This cover closes the gear side of a servo joint and holds the front ends of its shafts. Positions are in mm from the output axis, heights from the seam with the body.
- Body outline 28.5×46.5, y −35.25 to 11.25.
- Screws into the body: M2×10, heads 3.8×2, at (±11,8), (±11,−32), threads 5.4 deep; M1.6×10, head 3×1.6, at (−11.2,−22.85), thread 4.6 deep.
- Dowels 2 mm, 3 proud, at (−12,3.25), (5,−33).
- Output bearing 13×3.5, height 3.2 to 6.7, 260 N.
- Flanged bushes seated at height 5.3: 5×1.55 plus a 4.8×0.5 nose at (4.50,−11.13), 240 N; 4×1.5 at (3.97,−21.11), (−4.58,−16.75), 90 N.
- Wheels: 16.5 across at (4.50,−11.13), up to 2.9; 16.6 at (3.97,−21.11), up to 4.7; 13.6 at (−4.58,−16.75), up to 0.1. A 4.4 pinion at (−0.77,−24.24), up to 0.8.
- An 8 mm hub turns on the output axis above 7.2; its 18.8 disc starts at 9.
- Dry indoor use, some dust; 1,500 a year.

Everything that must line up with the body opens toward the seam: bearing seat, three bush seats and two dowel holes. They are milled in one set-up from 6061-T6, and the outer face follows in a second. The part is then anodised black, with the seats and dowel holes plugged: a 10 µm coat would narrow them by 10 µm and double the bearing's grip.

The cover is 8 mm high, which leaves 1 mm under the turning disc. Its inside rises in steps. A ceiling at 3.2 mm clears the 16.5 mm wheel by 0.3, one at 5.3 clears the 16.6 mm wheel by 0.6, and lightening pockets between the bosses leave a 1.2 mm skin.

The bearing seat is 12.99 mm, a light press. Above it a 1 mm baffle closes in on the hub with 0.2 mm all round, which keeps coarse dust off the balls. The dowel holes are 2.02 mm, so the cover lifts off for repair. Counterbores 2.6 and 1.9 mm deep sink all the screw heads below the face.

The part in FreeCAD (millimetres):

```python
"""Front cover. The origin is on the output axis in the middle of the case: the seam is at z = 9, the outer face at z = 17."""

import math
import FreeCAD as App
import Part
from FreeCAD import Vector

CASE_W, CASE_L, CASE_D = 28.5, 46.5, 34
NEAR_END = 11.25  # from the axis
FAR_END = NEAR_END - CASE_L
CASE_MID = NEAR_END - CASE_L / 2
FRONT = CASE_D / 2
FRONT_SEAM = FRONT - 8
CORNER_CHAMFER, RIM_CHAMFER, LEAD = 1, 0.4, 0.3
WALL, SKIN, LIP = 1.25, 1.2, 0.8  # side walls, outer skin, and walls round the screw heads
POCKET_R, FINE_R = 2.6, 1.6  # pocket corners
REAM_STOCK = 0.1
SCREW_PITCH_X, SCREW_PITCH_Y = 22, 40
CORNERS = [(i * SCREW_PITCH_X / 2, CASE_MID + j * SCREW_PITCH_Y / 2) for i, j in ((1, 1), (-1, 1), (-1, -1), (1, -1))]
CBORE_D, SCREW_CLEAR = 4.5, 2.2
FRONT_CBORE = 2.6
FIFTH, FIFTH_CBORE_D, FIFTH_CBORE = (-11.2, -22.85), 4, 1.9  # the extra screw of the output face
FIFTH_CLEAR = 1.9
POST_R, FIFTH_POST_R = 2.2, 1.7
DOWELS = [(-12, 3.25), (5, -33)]
DOWEL_D = 2
DOWEL_PLAY = 0.02
DOWEL_REAM, DOWEL_DRILL, DOWEL_POST_R = 3.2, 3.8, 1.9
MODULE = {1: 0.3, 2: 0.3, 3: 0.4, 4: 0.4}
PINION_TEETH = {1: 12, 2: 10, 3: 10, 4: 11}
WHEEL_TEETH = {1: 44, 2: 54, 3: 40, 4: 49}
BEARING_ANGLE = {4: -68, 3: -93, 2: 153, 1: -63}  # from each wheel's axis to its pinion's


def polar(radius, degrees, centre=(0, 0)):
    return centre[0] + radius * math.cos(math.radians(degrees)), centre[1] + radius * math.sin(math.radians(degrees))


AXES = {4: (0, 0)}
for n in (4, 3, 2, 1):
    AXES[n - 1] = polar(MODULE[n] * (PINION_TEETH[n] + WHEEL_TEETH[n]) / 2, BEARING_ANGLE[n], AXES[n])
ROOF = 14.3
BEARING_WALL = 1.2
BUSH_BOSS_R = 3.3
SMALL_BUSH = (2, 4, 4.8, 1.5)
NOSED_BUSH = (3, 5, 5.8, 1.55)
BUSH_ROOM = 0.55
FRONT_BUSH = {1: SMALL_BUSH, 2: SMALL_BUSH, 3: NOSED_BUSH}
BEARING_D = 13
FRONT_BEARING_B = 3.5
BEARING_GRIP, LIP_W = 0.01, 0.7  # the outer rings are pressed in, up to a lip
BAFFLE_T, BAFFLE_RELIEF, BAFFLE_GAP = 1, 0.3, 0.2  # the cover shields the front bearing, and closes in on the horn's hub
FRONT_BEARING_Z = FRONT - BAFFLE_T - BAFFLE_RELIEF - FRONT_BEARING_B
HORN_BOSS_D = 8


def case_outline():
    x, c = CASE_W / 2, CORNER_CHAMFER
    points = [(x - c, FAR_END), (x, FAR_END + c), (x, NEAR_END - c), (x - c, NEAR_END),
              (c - x, NEAR_END), (-x, NEAR_END - c), (-x, FAR_END + c), (c - x, FAR_END)]
    return Part.Face(Part.makePolygon([Vector(*p, FRONT_SEAM) for p in points + points[:1]]))


def grow(face, corner):
    """Move the outline of a core outward, with arcs round its corners."""
    edges, ends = [], []
    for edge in face.OuterWire.Edges:
        curve = edge.Curve
        if isinstance(curve, Part.Circle):  # round a post, which lies outside the core
            curve.Radius -= corner
            moved = curve.toShape(edge.FirstParameter, edge.LastParameter)
        else:
            normal = edge.tangentAt(edge.FirstParameter).cross(Vector(0, 0, 1))
            if normal.dot(edge.CenterOfMass - Vector(0, CASE_MID, FRONT_SEAM)) < 0:
                normal = normal * -1
            moved = edge.translated(normal * corner)
        edges.append(moved)
        ends.append((edge.valueAt(edge.FirstParameter), moved.valueAt(moved.FirstParameter)))
        ends.append((edge.valueAt(edge.LastParameter), moved.valueAt(moved.LastParameter)))
    for vertex in face.OuterWire.Vertexes:
        p = vertex.Point
        a, b = [end for start, end in ends if start.distanceToPoint(p) < 1e-4]
        if a.distanceToPoint(b) > 1e-5:
            middle = (a - p) + (b - p)
            middle.normalize()
            edges.append(Part.Arc(a, p + middle * corner, b).toShape())
    return Part.Face(Part.Wire(Part.sortEdges(edges)[0]))


def room(posts, corner):
    """What lies inside the walls and clear of the posts [(centres, radius), ...], with round corners."""
    side = CASE_W / 2 - WALL - corner
    top, bottom = NEAR_END - WALL - corner, FAR_END + WALL + corner
    core = Part.makePlane(2 * side, top - bottom, Vector(-side, bottom, FRONT_SEAM))
    core = core.cut([Part.Face(Part.Wire(Part.makeCircle(radius + corner, Vector(*p, FRONT_SEAM))))
                     for centres, radius in posts for p in centres])
    return [grow(face, corner) for face in core.Faces if face.Area > 1]


def front_pockets():
    """Outline and ceiling of the front cover's three steps: third wheel, second wheel, lightening."""
    dowels = (DOWELS, DOWEL_POST_R)
    heads = [(CORNERS, CBORE_D / 2 + LIP), ([FIFTH], FIFTH_CBORE_D / 2 + LIP), dowels, ([AXES[4]], BEARING_D / 2 + BEARING_WALL)]
    return [(room([(CORNERS, POST_R), ([FIFTH], FIFTH_POST_R), dowels], FINE_R), FRONT_BEARING_Z),
            (room(heads, FINE_R), ROOF),
            (room(heads + [([AXES[1], AXES[2], AXES[3]], BUSH_BOSS_R)], POCKET_R), FRONT - SKIN)]


def turned(*points):
    """Turned piece from its half section (radius, z)."""
    half = Part.Face(Part.makePolygon([Vector(r, 0, z) for r, z in points + points[:1]]))
    return half.revolve(Vector(0, 0, 0), Vector(0, 0, 1), 360)


def drill_point(d):
    return d / 2 / math.tan(math.radians(59))


def dowel_hole(d):
    pilot = DOWEL_D - REAM_STOCK
    return turned((0, 0), (d / 2 + 0.15, 0), (d / 2, 0.15), (d / 2, DOWEL_REAM), (pilot / 2, DOWEL_REAM),
                  (pilot / 2, DOWEL_DRILL), (0, DOWEL_DRILL + drill_point(pilot)))


def seat(d, depth, lead=LEAD):
    """Cutter for a flat-bottomed seat with a lead-in, from z = 0 upward."""
    return turned((0, 0), (d / 2 + lead, 0), (d / 2, lead), (d / 2, depth), (0, depth))


def bush_seat(bush):
    """Cutter for a seat that is reamed as deep as its bush, with room for the reamer beyond."""
    r, length = bush[1] / 2, bush[3]
    drill_r = r - REAM_STOCK / 2
    return turned((0, 0), (r + 0.15, 0), (r, 0.15), (r, length), (drill_r, length),
                  (drill_r, length + BUSH_ROOM), (0, length + BUSH_ROOM))


def counterbore(shape, point, clear_d, head_d, depth):
    """Screw hole through the cover, with its head sunk in the outer face."""
    shape = shape.cut(Part.makeCylinder(head_d / 2, depth, Vector(*point, FRONT - depth)))
    return shape.cut(Part.makeCylinder(clear_d / 2, FRONT - FRONT_SEAM, Vector(*point, FRONT_SEAM)))


cover = case_outline().extrude(Vector(0, 0, FRONT - FRONT_SEAM))
cover = cover.makeChamfer(RIM_CHAMFER, [e for e in cover.Edges if e.CenterOfMass.z > FRONT - 1e-4])
for outlines, ceiling in front_pockets():
    for outline in outlines:
        cover = cover.cut(outline.extrude(Vector(0, 0, ceiling - FRONT_SEAM)))

bearing = Vector(*AXES[4], FRONT_BEARING_Z)
cover = cover.cut(seat(BEARING_D - BEARING_GRIP, FRONT_BEARING_B).translated(bearing))
cover = cover.cut(Part.makeCylinder(BEARING_D / 2 - LIP_W, FRONT_BEARING_B + BAFFLE_RELIEF, bearing))
cover = cover.cut(Part.makeCylinder(HORN_BOSS_D / 2 + BAFFLE_GAP, FRONT - FRONT_SEAM, Vector(*AXES[4], FRONT_SEAM)))

for axis, bush in FRONT_BUSH.items():
    cover = cover.cut(bush_seat(bush).translated(Vector(*AXES[axis], ROOF)))
for p in DOWELS:
    cover = cover.cut(dowel_hole(DOWEL_D + DOWEL_PLAY).translated(Vector(*p, FRONT_SEAM)))
for p in CORNERS:
    cover = counterbore(cover, p, SCREW_CLEAR, CBORE_D, FRONT_CBORE)
cover = counterbore(cover, FIFTH, FIFTH_CLEAR, FIFTH_CBORE_D, FIFTH_CBORE)

result = cover.removeSplitter()
Part.show(result)
```
